A sweeping roller lies in a hood under a floor robot. This part frames the hood's mouth and keeps the roller in, yet comes off by hand for clearing hair.

Datum: floor below the roller's axis, at the hood's idle end; x along the roller, y rearward, z up, in mm. The roller's axis is at z 20; its core, 23 across, runs from x 4.5 to 164.5, and its blades, 40 across, only from x 5.5 to 163. The hood is 165 long; its underside is at z 6.5 and its mouth there 43.4 wide. The roller's end cap, with its outer face at x 1.9, must not move out by more than 1, so that the roller stays well on its drive, a hexagon that reaches 4.8 into it.

Ledges outside the hood, 9 wide with upper edges at z 20, stand out to y ±24.8: in front at x 43 and 118, behind at x 23 and 140. The front two lie between cheeks 8 apart. A rubber strip, 152 × 5.6 × 1, must hang behind the roller, its front at y 15, down to z 0.9. Rugs and door bars strike the front. 100,000 a year.

Four snap hooks let the guard come off without tools, so I mould it in PC-ABS, which bears repeated bending and knocks. The frame is 2 mm thick, with its underside at z 4.5, and its front edge slopes to ride over rugs. The mouth is 32 mm wide; at the frame's top the roller needs 29.5.

Each hook is 8 mm wide, about 1.4 thick, and free over 13.5 mm up to its barb. Springing 0.7 mm over the ledge strains it by 1.5 × 1.4 × 0.7 / 13.5² = 0.8 %. The barbs slope back at 45°, so a pull of about 15 N at one end releases two. Windows under the barbs let the mould form them without slides.

Barbs and windows are only about 3 mm wide, in the middle of the hooks, because the 0.8 % and 15 N need a firm foot. Windows wider than the hooks would cut them off from the frame: each hook would stand on an edge strip 1.45 mm wide and, in front, only about 1 thick. Springing a hook takes 3.6 N, or 48 N mm at its foot, which would twist the strip's two ends with about 75 MPa. Even if their give halved that, it would be more than the 30 MPa or so at which PC-ABS yields in shear, and the hooks would crack off in use. With the narrow windows 5 mm of each hook's width stands on whole frame, with a radius of 1 mm inside the foot on either side. The frame bends there with about 30 MPa, or 1.3 %, and its give takes a few newtons off the pull. Beside the windows the mould's upper half forms the hooks' inner faces, so there they lean out, by 0.25 mm from foot to tip.

A rib at the idle end stands 0.5 mm from the roller's cap and keeps the roller on its drive. Two long ribs fit inside the hood and place the guard sideways; the front hooks, between their cheeks, place it lengthwise. A low rib behind the mouth backs the rubber strip.

The model, in FreeCAD:

```python
"""Roller guard. x is counted from a point 95 mm inside the hood's idle end, so it is the brief's x less 95; y and z are the brief's."""

import math

import FreeCAD as App
import Part
from FreeCAD import Vector

WALL = 2
RIB_DRAFT = 0.6  # tall ribs and deep cores
ROLLER_D = 40
ROLLER_L = 160
ROLLER_LEFT = 69.5
HOOD_R, HOOD_LOW, HOOD_RIGHT, HOOD_LEFT = 21.5, 6.5, -95, 70
CATCHES = [(-52, -1), (23, -1), (-72, 1), (45, 1)]  # x, and the side of the hood
ROLLER_Z = ROLLER_D / 2


def rect(x0, x1, y0, y1, z, r=0):
    if not r:
        return Part.makePolygon([Vector(x0, y0, z), Vector(x1, y0, z), Vector(x1, y1, z), Vector(x0, y1, z), Vector(x0, y0, z)])
    corners = [(x0 + r, y0 + r, 180), (x1 - r, y0 + r, 270), (x1 - r, y1 - r, 0), (x0 + r, y1 - r, 90)]
    arcs = [Part.makeCircle(r, Vector(x, y, z), Vector(0, 0, 1), a, a + 90) for x, y, a in corners]
    edges = []
    for arc, following in zip(arcs, arcs[1:] + arcs[:1]):
        edges += [arc, Part.makeLine(arc.valueAt(arc.LastParameter), following.valueAt(following.FirstParameter))]
    return Part.Wire(edges)


def figure(points, x0, x1):
    """A closed outline in y and z, drawn from x0 to x1; a point marked "arc" is the middle of an arc between its neighbours."""
    edges = []
    for a, b, c in zip(points, points[1:] + points[:1], points[2:] + points[:2]):
        if len(a) == 3:
            continue
        start, middle, end = [Vector(x0, p[0], p[1]) for p in (a, b, c)]
        edges.append(Part.Arc(start, middle, end).toShape() if len(b) == 3 else Part.makeLine(start, middle))
    return Part.Face(Part.Wire(edges)).extrude(Vector(x1 - x0, 0, 0))


def drafted(x0, x1, y0, y1, z0, z1, draft=RIB_DRAFT, r=0):
    """The rectangle at z0, drawn to z1 and narrowing on the way."""
    d = abs(z1 - z0) * math.tan(math.radians(draft))
    end = rect(x0 + d, x1 - d, y0 + d, y1 - d, z1, r - d if r else 0)
    return Part.makeLoft([rect(x0, x1, y0, y1, z0, r), end], True, True)


HOOD_OUT = HOOD_R + WALL
CATCH_W, LEDGE, GUARD_LOW, GUARD_MOUTH = 9, 1.3, HOOD_LOW - WALL, 16
HOOK_Y = HOOD_OUT + LEDGE + 0.1
BARB_Z = ROLLER_Z - 0.05
BARB = 0.8
BARB_W = 3  # of barbs and windows; the rest of each hook stands on whole frame


def catch_width(x, side, width, z0):
    y = side * HOOK_Y
    return drafted(x - width / 2, x + width / 2, y - 4, y + 4, z0, ROLLER_Z + 4)


def barb_width(x, side):
    """Barbs and windows alike narrow upward, so that the mould's halves part freely."""
    return catch_width(x, side, BARB_W, GUARD_LOW - 1)


def barb_windows():
    """Under each catch's barb, down through the guard."""
    outline = [(HOOK_Y - 1.4, 0), (HOOK_Y + 0.15, 0), (HOOK_Y + 0.15, HOOD_LOW), (HOOK_Y, BARB_Z), (HOOK_Y - BARB, BARB_Z + BARB), (HOOK_Y - 1.1, BARB_Z + BARB)]
    return [figure([(side * y, z) for y, z in outline], x - CATCH_W / 2, x + CATCH_W / 2).common(barb_width(x, side)) for x, side in CATCHES]


arm, mouth = HOOK_Y, GUARD_MOUTH
edge = arm + 1.6
guard = figure([(-edge, HOOD_LOW), (-edge, HOOD_LOW - 0.8), (-edge + 5, GUARD_LOW), (edge - 2, GUARD_LOW), (edge, HOOD_LOW - 0.8), (edge, HOOD_LOW)], HOOD_RIGHT, HOOD_LEFT - 0.2)
guard = guard.cut(drafted(ROLLER_LEFT - ROLLER_L + 0.4, ROLLER_LEFT - 1, -mouth, mouth, HOOD_LOW, GUARD_LOW, -RIB_DRAFT, 1.2))
pads = [drafted(ROLLER_LEFT - ROLLER_L + 3, ROLLER_LEFT - 3, mouth + 0.03, mouth + 1.6, GUARD_LOW, GUARD_LOW - 1.8)]  # backs the lip
# the rib at the idle end keeps the roller on its hexagon; two more locate the guard in the hood
pads.append(drafted(HOOD_RIGHT + 0.05, ROLLER_LEFT - ROLLER_L - 1.1 - WALL, -18, 18, HOOD_LOW, ROLLER_Z - 4))
for y in (HOOD_R - 1.2, -HOOD_R):
    pads.append(Part.makeBox(HOOD_LEFT - 4 - (HOOD_RIGHT + 6), 1.2, 2, Vector(HOOD_RIGHT + 6, y, HOOD_LOW)))
for x, side in CATCHES:  # the barbs slope back at 45 degrees, so that a pull at one end takes the guard off
    # the hook's inner face leans out, above a radius of 1 at its foot; the barb's stem leans in, as its window's core draws down
    hook = [(arm - 0.85, HOOD_LOW), (edge, HOOD_LOW), (edge - 0.2, ROLLER_Z + 3.6), (arm + 0.4, ROLLER_Z + 3.6), (arm + 0.15, HOOD_LOW + 1), (arm - 0.15, HOOD_LOW + 0.3, "arc")]
    barb = [(arm + 0.15, HOOD_LOW), (arm + 1, HOOD_LOW), (arm + 1, ROLLER_Z + 3.6), (arm + 0.4, ROLLER_Z + 3.6), (arm - BARB, ROLLER_Z + 1.2), (arm - BARB, BARB_Z + BARB), (arm, BARB_Z)]
    for section, width in ((hook, catch_width(x, side, CATCH_W - 1, HOOD_LOW)), (barb, barb_width(x, side))):
        pads.append(figure([(side * y, *rest) for y, *rest in section], x - CATCH_W, x + CATCH_W).common(width))
guard = guard.multiFuse(pads).removeSplitter()
for window in barb_windows():
    guard = guard.cut(window)

result = guard.removeSplitter()
Part.show(result)
```
